Background: a prize crane's bridge and carriage roll on 12 mm chromed bars, four wheels each. Some wheels drive, some idle. 4,000 a year.

- The bar's centre lies 17 mm outward from the bearing's face and 18 mm below the wheel's axis.
- Six wheels are fixed on 6 mm shafts, beside a bearing whose inner ring is 8.5 mm across; they must not rub its outer ring. Two run free on fixed 5.9 mm brass journals. One design serves both.
- Torque to carry: up to 0.34 N m.
- Load: 25 N in play, 100 N if the claw snags.
- The wheel must grip polished chrome, yet slip before the motor stalls, and must stay on the bar without other guidance.
- A bought polyurethane ring, 18 mm inside and 2 mm thick, is available.
- Quiet running indoors; the journals are greased at assembly only.

Acetal runs smoothly on the greased brass journals and turns quickly from rod, so fixed and free wheels can be the same part.

The polyurethane ring does the gripping. It stretches into a groove with a 20 mm floor and so stands at 24 mm, which puts the axis 12 + 6 = 18 mm above the bar. Round it the acetal is hollowed to a 6.5 mm radius and lies 0.5 mm lower than the ring, so it guides without carrying. The 31 mm rims reach 3.5 mm down beside the bar and keep the wheel on it.

An 18 mm hub reaches back to the bearing and ends in an 8 mm nose, which touches only the inner ring. A 2 mm cross hole through the hub takes a spring pin: at the shaft's surface 0.34 N m is 57 N on each side. The free wheels leave it empty.

CAD program (CadQuery, mm):

```python
"""Wheel."""

import cadquery as cq

lead = 0.4                                          # chamfer of bores and shaft ends
hub_d = 18
nose_d = 8
shaft_d = 6
cross_pin_d = 2                                     # ISO 8752
wheel_d, tread_d, wheel_w, wheel_l, groove_r = 31, 24, 14, 24, 6.5
tyre_d, tyre_groove, tyre_proud = 2, 2.2, 0.5
wheel_pin_z, wheel_mid = 5.5, wheel_l - wheel_w / 2


def about(middle, size):
    return middle - size / 2, middle + size / 2


def turned(profile):
    """Revolves a profile of (diameter, z) about z."""
    points = [(d / 2, z) for d, z in profile]
    return cq.Workplane("XZ").polyline(points).close().revolve(360, (0, 0, 0), (0, 1, 0))


groove_d, tyre_seat = tread_d - 2 * tyre_proud, tread_d - 2 * tyre_d
mouth_d = shaft_d + 2 * lead
wheel_blank = [
    (mouth_d, 0), (nose_d, 0), (nose_d, 1), (hub_d, 1),
    (hub_d, wheel_l - wheel_w), (wheel_d, wheel_l - wheel_w), (wheel_d, wheel_l),
    (mouth_d, wheel_l), (shaft_d, wheel_l - lead), (shaft_d, lead),
]

tread = (
    cq.Workplane("XZ")
    .moveTo(groove_d / 2 + groove_r, wheel_mid)
    .circle(groove_r)
    .revolve(360, (0, 0, 0), (0, 1, 0))
)
low, top = about(wheel_mid, tyre_groove)
tyre = turned([(tyre_seat, low), (wheel_d, low), (wheel_d, top), (tyre_seat, top)])
cross_hole = (
    cq.Workplane("YZ")
    .moveTo(0, wheel_pin_z)
    .circle(cross_pin_d / 2)
    .extrude(hub_d, both=True)
)

wheel = turned(wheel_blank).cut(tread).cut(tyre).cut(cross_hole)

result = wheel
```
